- Closes the rear of a soprano ukulele's body. 40 a year.
- Datum: tail end of the centreline, on the soundboard's outer face.
- Rim outline, each half from the tail: 4 mm straight, then tangent arcs (radius/angle) 146/11°, 62/97°, 159/18°, 28/63° reversed, 138/10°, 47/101°, 185/6°, then straight to the centreline at 240 mm.
- The rim's rear edge is arched across at about 4,600 mm radius. Its crest is 55.2 mm deep at the tail and falls 1.7° toward the neck.
- Two braces, 5 mm wide and arched alike, cross at 61 and 144 mm.
- Loads: 50 N from the player's chest at any point; up to 45 N of tension lengthwise from the strings.
- Seen and touched outside; heated rooms and damp evenings.

The panel must be light, yet take 50 N between braces 83 mm apart. I use walnut 1.8 mm thick with the grain lengthwise. If a 60 mm width shares the load, the stress is 50 × 83/4/(60 × 1.8²/6) = 32 MPa, which walnut stands. The 45 N of tension adds only 45/(102 × 1.8) = 0.25 MPa at the waist.

It is cut flat by laser, a little oversize, and takes its arch as it is glued over braces and rim. The arch is only 0.7 mm high across the widest part, so the board springs to it cold and needs no bending form. Once the box is closed, a router trims the edge flush, which takes off the burnt wood, and rounds the outer corner to 1 mm where it rests against the player. Varnish goes on the outside only, because the inside has to take glue.

The model, in FreeCAD:

```python
"""Back."""

from math import copysign, cos, radians, sin
import FreeCAD as App
import Part
from FreeCAD import Vector

BOUTS = [(146, 11), (62, 97), (159, 18), (28, -63), (138, 10), (47, 101), (185, 6)]
TAIL_FLAT = 4
TAIL_DEPTH, BACK_SLOPE, ARCH_R = 57, 1.7, 4600
PLATE_T = 1.8
EDGE_R = 1

ORIGIN, X_AXIS = Vector(0, 0, 0), Vector(1, 0, 0)


def along(start, heading, radius, angle):
    """The point reached from start by an arc that turns so far from its heading."""
    r = copysign(radius, angle)
    a, b = radians(heading), radians(heading + angle)
    return start + Vector(r * (sin(b) - sin(a)), -r * (cos(b) - cos(a)), 0)


# The right half of the outline, from tail to neck
rim = []
point, heading = Vector(TAIL_FLAT, 0, 0), 0
for radius, angle in BOUTS:
    start = point
    middle = along(start, heading, radius, angle / 2)
    point = along(start, heading, radius, angle)
    rim.append(Part.Arc(start, middle, point).toShape())
    heading += angle

BODY_L = point.y
tail = Part.LineSegment(Vector(-TAIL_FLAT, 0, 0), Vector(TAIL_FLAT, 0, 0)).toShape()
neck = Part.LineSegment(point, Vector(-point.x, BODY_L, 0)).toShape()
left = [edge.mirror(ORIGIN, X_AXIS) for edge in reversed(rim)]
plan = Part.Face(Part.Wire(Part.sortEdges([tail] + rim + [neck] + left)[0]))

# The back's arch, as thick as the plate and sloping down to the neck
arch_l = BODY_L + 2 * TAIL_FLAT
arch = (
    Part.makeCylinder(ARCH_R, arch_l)
    .cut(Part.makeCylinder(ARCH_R - PLATE_T, arch_l))
    .rotated(ORIGIN, X_AXIS, -90)
    .translated(Vector(0, -TAIL_FLAT, -ARCH_R))
    .rotated(ORIGIN, X_AXIS, -BACK_SLOPE)
    .translated(Vector(0, 0, TAIL_DEPTH))
)

back = plan.extrude(Vector(0, 0, TAIL_DEPTH + PLATE_T)).common(arch).Solids[0]
above = Vector(0, BODY_L / 2, TAIL_DEPTH)
outside = min(back.Faces, key=lambda face: face.CenterOfMass.distanceToPoint(above))
back = back.makeFillet(EDGE_R, outside.Edges)

result = back
Part.show(result)
```
